On each side of a sewer camera a plate joins it to the lift, and one design must serve both sides, 120 a year. Measured from the link's pivot, a 10 mm shoulder screwed into the camera's flat side, the arm's pivot (M8) lies 28 mm back and 26 mm up, M5 countersunk screws hold the plate at 25.4 and 1.4 mm forward (30 mm down) and 12.4 mm forward (17 mm up), and the arm runs 11 mm outboard of the flat with a bush flange of 0.9 mm between. Link and arm push and pull with up to 600 N, the link's load acting 25 mm outboard of the flat; when the camera sinks, a deck comes up to 13 mm above the link's pivot from 26 mm back, and all of it stands in sewage.

The room beside the arm sets the thickness: 11 mm, less the bush's flange, leaves 10 mm. That is enough for M5 countersinks on both faces, each 2.85 mm deep, with 4.3 mm between them. Sinking both faces is what lets one plate serve left and right.

The link pulls far outboard. A close 10 mm hole therefore bears the pivot's shoulder over the full thickness and spares its M8 thread the bending. The arm's pivot threads straight into the plate.

Behind the camera the plate narrows to an ear that carries the arm's pivot. The ear's lower edge is 16.5 mm up, so it passes the deck with 3.5 mm to spare. It keeps 8 mm of metal above and behind the M8 hole. I mill it from aluminium plate, which anodises like the camera body it lies on.

The model, in build123d:

```python
"""Cheek."""

import math
from functools import cache
from build123d import *

CLEARANCE = {1.6: 1.8, 2: 2.4, 2.5: 2.9, 3: 3.4, 4: 4.5, 5: 5.5, 6: 6.6, 8: 9}  # ISO 273 medium
SINK = 2.24  # ISO 10642 head, in thread diameters
ARM = 180
LIFT_ANGLE = 75
SHAFT_AT, LINK_AT = (149, 47), (121, 21)
REACH = (-ARM * math.cos(math.radians(LIFT_ANGLE)), ARM * math.sin(math.radians(LIFT_ANGLE)))
PIVOT_D = 10
SEAM_Y = -58
LINK_PIVOT, ARM_PIVOT = [(y + REACH[0] - SEAM_Y, z - LINK_AT[1]) for y, z in (LINK_AT, SHAFT_AT)]
BASE_END = 140
CHEEK_T, CHEEK_SCREWS = 10, ((107, -30), (131, -30), (120, 17))
TOP = (Align.CENTER, Align.CENTER, Align.MAX)


def facing(axis, at):
    """The plane at that coordinate whose normal is "+x", "-x", "+y", "-y", "+z" or "-z", with its x along y (on x) or along x."""
    normal = Vector(*(float(axis[0] + "1") * (axis[1] == name) for name in "xyz"))
    return Plane(origin=[at * (axis[1] == name) for name in "xyz"], x_dir=(0, 1, 0) if axis[1] == "x" else (1, 0, 0), z_dir=normal)


def on(axis, at, points):
    """Places on a face with that normal; points are the two other coordinates, in the order x, y, z."""
    plane, k = facing(axis, at), "xyz".index(axis[1])
    return [Plane(origin=(*p[:k], at, *p[k:]), x_dir=plane.x_dir, z_dir=plane.z_dir).location for p in points]


def outline(points, plane=Plane.XY):
    """A polygon; a third number at a corner is its radius, or, if negative, its chamfer."""
    with BuildSketch(plane) as sketch:
        Polygon(*[p[:2] for p in points], align=None)
        for x, y, size in (p for p in points if len(p) > 2):
            corner = sketch.vertices().sort_by_distance((x, y, 0))[0]
            fillet(corner, size) if size > 0 else chamfer(corner, -size)
    return sketch.sketch


def drilled(d, depth):
    Cylinder(d / 2, depth, align=TOP, mode=Mode.SUBTRACT)


def countersunk(size, depth, deeper=0):
    drilled(CLEARANCE[size], depth)
    Cone(size / 2, SINK * size / 2 + deeper, (SINK - 1) * size / 2 + deeper, align=TOP, mode=Mode.SUBTRACT)


@cache
def make_cheek():
    """Joins the camera to arm and link; sunk on both faces, so that it serves left and right. Here x runs back and y up, and the link's pivot is at x = 132.4, y = 0."""
    y, z = ARM_PIVOT
    with BuildPart() as cheek:
        extrude(outline([(93, -48, 4), (BASE_END, -48, 4), (BASE_END, z - 9.5, 6), (y + 12, z - 9.5, 9.4), (y + 12, z + 12, 11.9), (116, z + 12, 32)]), CHEEK_T)
        with Locations(on("+z", CHEEK_T, CHEEK_SCREWS) + on("-z", 0, CHEEK_SCREWS)):
            countersunk(5, CHEEK_T)
        with Locations(on("+z", CHEEK_T, [ARM_PIVOT])):
            drilled(8, CHEEK_T)  # M8
        with Locations(on("+z", CHEEK_T, [LINK_PIVOT])):
            drilled(PIVOT_D, CHEEK_T)  # bears the long pivot screw's shoulder, and so spares its thread the bending
    return cheek.part


result = make_cheek()
```
